This is the lower-leg strut of a walking exoskeleton. It runs from a length lock near the ankle to a hinge fork at the knee, and a sliding rod enters it from below. The product needs two, so 200 a year.

Heights count from the lock housing's mouth.
- The housing is bonded round the strut, whose end stands at 11 mm. Its bore follows the strut's outside.
- At 40 mm, a bush of 8 mm outside diameter is pressed into the rear wall and passes the lock pin's load, 1,030 N along the strut. A spring of 9.2 mm inside diameter seats on the front wall, on the same line.
- M3 screws enter the wearer's side at 24 and 56 mm.
- The fork's shoulder is at 254 mm. Its plug is 22.7 by 17.7 mm with 3.35 mm corners.
- M4 fork and shell screws enter the wearer's side at 236 and 247 mm, 5 mm either side of centre.
- Room outside: 30 by 23 mm.
- Wet, muddy use; low mass.

A constant section with a few holes needs only sawing, drilling and reaming, so I start from drawn 6061-T6 tube. The plug sets the inside at 23 by 18 mm, with 0.15 mm of play all round.

The wall is 1.5 mm, which makes the outside 26 by 21 mm with 5 mm corners. Plain compression hardly loads it: 1,030 N on 121 mm² is 9 MPa. The bush hole is the place to check. If the rear wall alone takes the pin's load, it bears 1,030 / (8 × 1.5) = 86 MPa, well under this alloy's yield of about 275.

The tube is cut to 243 mm, from 11 to 254 mm. The 8 mm hole is drilled undersize straight through both walls, then reamed to 8 H7 in one pass, since a drill alone would leave it too loose to hold the pressed bush. In front it is still smaller than the spring's inside diameter, so the spring has a seat. The screw holes are 3.4 and 4.5 mm and go through the wearer's side only.

CAD program (FreeCAD, mm):

```python
"""Shank strut."""

import FreeCAD as App
import Part
from FreeCAD import Vector

CHAIN_BUSH = 8
SHANK_L = 265
TUBE_W = 26
TUBE_T = 21
TUBE_R = 5
TUBE_WALL = 1.5
LOCK_LIP = 11  # from the mouth to the tube's end
LOCK_PIN_Z = 40
LOCK_SCREWS = (24, 56)
BARREL_SEAT = 11
PLUG_SCREW_X = 5
SHELL_SCREW_Z = 18
FORK_SCREW_Z = 29
CLEAR = {3: 3.4, 4: 4.5, 5: 5.5}


def rounded_bar(w, t, r, z, h):
    """A bar along z, centred on the axis, with its long edges rounded."""
    bar = Part.makeBox(w, t, h, Vector(-w / 2, -t / 2, z))
    edges = [e for e in bar.Edges if abs(e.CenterOfMass.z - (z + h / 2)) < 0.001]
    return bar.makeFillet(r, edges)


def drill(piece, at, way, d, depth):
    """Cuts a hole into the piece."""
    return piece.cut(Part.makeCylinder(d / 2, depth + 0.5, at - way * 0.5, way))


X = Vector(1, 0, 0)
Y = Vector(0, 1, 0)


def strut_holes(length):
    """(Place, direction, diameter, depth) of a strut's holes; z runs from the lock's mouth to the knee."""
    screws = [(Vector(x, TUBE_T / 2, length - z), Y * -1, CLEAR[4], 3) for x in (-PLUG_SCREW_X, PLUG_SCREW_X) for z in (SHELL_SCREW_Z, FORK_SCREW_Z)]
    return [(Vector(TUBE_W / 2, 0, LOCK_PIN_Z), X * -1, CHAIN_BUSH, TUBE_W + 1), *((Vector(0, TUBE_T / 2, z), Y * -1, CLEAR[3], 3) for z in LOCK_SCREWS), *screws]


length = SHANK_L
tube_l = length - BARREL_SEAT - LOCK_LIP

outside = rounded_bar(TUBE_W, TUBE_T, TUBE_R, LOCK_LIP, tube_l)
inside = rounded_bar(TUBE_W - 2 * TUBE_WALL, TUBE_T - 2 * TUBE_WALL, TUBE_R - TUBE_WALL, LOCK_LIP, tube_l)
part = outside.cut(inside)
for hole in strut_holes(length):
    part = drill(part, *hole)

result = part
Part.show(result)
```
